- Carries a potentiometer beside an air cylinder, to measure its stroke.
- Datum: the cylinder's axis, z. The barrel is 45 mm in diameter, with four 6 mm tie rods on a 42 mm square. The bracket rests on the two rods at +x, whose outer faces are at x = 24 mm.
- Two M4 screws at y = ±29 mm pull it against a strap on the far side. Their nuts sit on the bracket.
- The potentiometer's axis is parallel to y, at x = 48 mm. Its shoulder seats at y = −38 mm and its 24 mm body points toward +y. It has an M10 bush and a 2.8 mm locating lug 9 mm along z.
- A return spring's 1 mm wire leg hooks in 12.5 mm from the shaft, opposite the lug.
- Thread pull: about 2 N. The cylinder swings.
- Indoors; two a year.

The two seats, on the tie rods and under the potentiometer, are square to each other. One bend in a strip of sheet gives both.

I use 2.5 mm S235, 34 mm wide. The clamping leg lies on the rods at x = 24 mm, which clears the barrel by 1.5 mm, and reaches y = 35 mm, past the outer screw. The other leg runs out to x = 65 mm, 17 mm past the shaft. The inner bend radius is 2.5 mm, and the nearest 4.5 mm screw hole stays 4 mm clear of it, so the nut sits flat.

The potentiometer gets a 10.2 mm hole for its bush, a 3 mm hole that stops it turning, and a 2.5 mm hole for the spring. The outline is laser-cut and the holes are drilled after bending, so they are true to the bend. Zinc plating protects it.

CAD program (CadQuery, mm):

```python
"""Sensor bracket. One leg lies on two tie rods, the other carries the potentiometer."""

import cadquery as cq

TIE_PITCH = 42
TIE_D = 6
POT_X = 48
SENSOR_T = 2.5
BRACKET_W = 34
BRACKET_BACK = -38
BRACKET_END = 35
CLAMP_Y = 29
TIE_FACE = (TIE_PITCH + TIE_D) / 2
POT_LUG = 9
SPRING_R = 12.5
SPRING_HOLE = 2.5
POT_HOLES = [(0, 10.2), (POT_LUG, 3), (-SPRING_R, SPRING_HOLE)]  # place and diameter: bush, locating lug, spring
CLEAR = {3: 3.4, 4: 4.5, 6: 6.6, 8: 9, 12: 13}  # clearance holes, ISO 273


t, back = SENSOR_T, BRACKET_BACK
bracket = (
    cq.Workplane("XY")
    .polyline([
        (TIE_FACE, back - t),
        (POT_X + BRACKET_W / 2, back - t),
        (POT_X + BRACKET_W / 2, back),
        (TIE_FACE + t, back),
        (TIE_FACE + t, BRACKET_END),
        (TIE_FACE, BRACKET_END),
    ])
    .close()
    .extrude(BRACKET_W / 2, both=True)
    .edges(cq.selectors.NearestToPointSelector((TIE_FACE + t, back, 0)))
    .fillet(t)
    .edges(cq.selectors.NearestToPointSelector((TIE_FACE, back - t, 0)))
    .fillet(2 * t)
)

bracket = bracket.cut(
    cq.Workplane("YZ", origin=(TIE_FACE, 0, 0))
    .pushPoints([(-CLAMP_Y, 0), (CLAMP_Y, 0)])
    .circle(CLEAR[4] / 2)
    .extrude(t)
)
for z, d in POT_HOLES:
    bracket = bracket.cut(cq.Workplane("XZ", origin=(POT_X, back, z)).circle(d / 2).extrude(t))

result = bracket
```
